We need the upright plate that carries a castor's bracket on the front of the truck's rear wall.

Heights are from the floor, widths from the castor's middle. The bracket's shelf, 140 mm wide, meets your plate's front between 199 and 218 mm. Two gussets, 9.5 mm thick at 20 mm either side, rise from it to 299 mm. The wall has six countersunk holes for M10 screws, at 0 and 40 mm either side, in rows at 180 and 285 mm. The screws enter from behind and reach 10.5 mm past the wall's front.

The castor can push up with 8.83 kN, acting 94 mm in front of the wall. The whole bracket must come off for service. Quantity 800 a year.

The push tries to peel the plate's foot off the wall with 8.83 x 94 = 830 N m. Pivoting at the top edge, the lower row pulls at 125 mm, so its three screws share 6.6 kN, 2.2 kN each. M10 takes that easily.

The screws come from behind, and shelf and gussets leave little room for nuts in front, so the plate itself is tapped. At 12.7 mm thick it holds the whole 10.5 mm of screw, and no tip sticks out. The holes pass either side of the gussets.

The plate is 140 mm square, from 165 to 305 mm high, which leaves room for the welds and for metal beyond each row. It is S235, laser cut with 8 mm corners, drilled, tapped and zinc plated after welding.

The part in build123d (millimetres):

```python
"""Castor back. Its two rows of screws take the castor's moment into the wall.

Drawn lying flat: x is from the castor's middle, y is the height from the floor, and z = 0 lies against the wall.
"""

from build123d import *

T13 = 12.7
CASTOR_SCREW_ROW = (-40, 0, 40)
CASTOR_SCREW_Z = (180, 285)
CASTOR_BACK = (70, 165, 305)
CUT = Mode.SUBTRACT


def both_halves(right):
    """The corners of a symmetric outline from those of its right half."""
    return list(right) + [(-p[0], *p[1:]) for p in reversed(right) if p[0]]


def outline(corners):
    """A face through corners (x, y), or (x, y, radius) where one is rounded."""
    with BuildSketch() as face:
        Polygon(*[c[:2] for c in corners], align=None)
        for x, y, radius in (c for c in corners if len(c) == 3):
            fillet(face.vertices().sort_by_distance((x, y, 0))[0], radius)
    return face.sketch


def holes(points, d):
    """Round holes in the sketch that is open."""
    with Locations(*points):
        Circle(d / 2, mode=CUT)


def plate(face, t):
    """A flat piece cut from plate."""
    with BuildPart() as part:
        extrude(face, t)
    return part.part


half, foot, top = CASTOR_BACK
with BuildSketch() as face:
    add(outline(both_halves([(half, foot, 8), (half, top, 8)])))
    holes([(x, z) for x in CASTOR_SCREW_ROW for z in CASTOR_SCREW_Z], 10)

result = plate(face.sketch, T13)
```
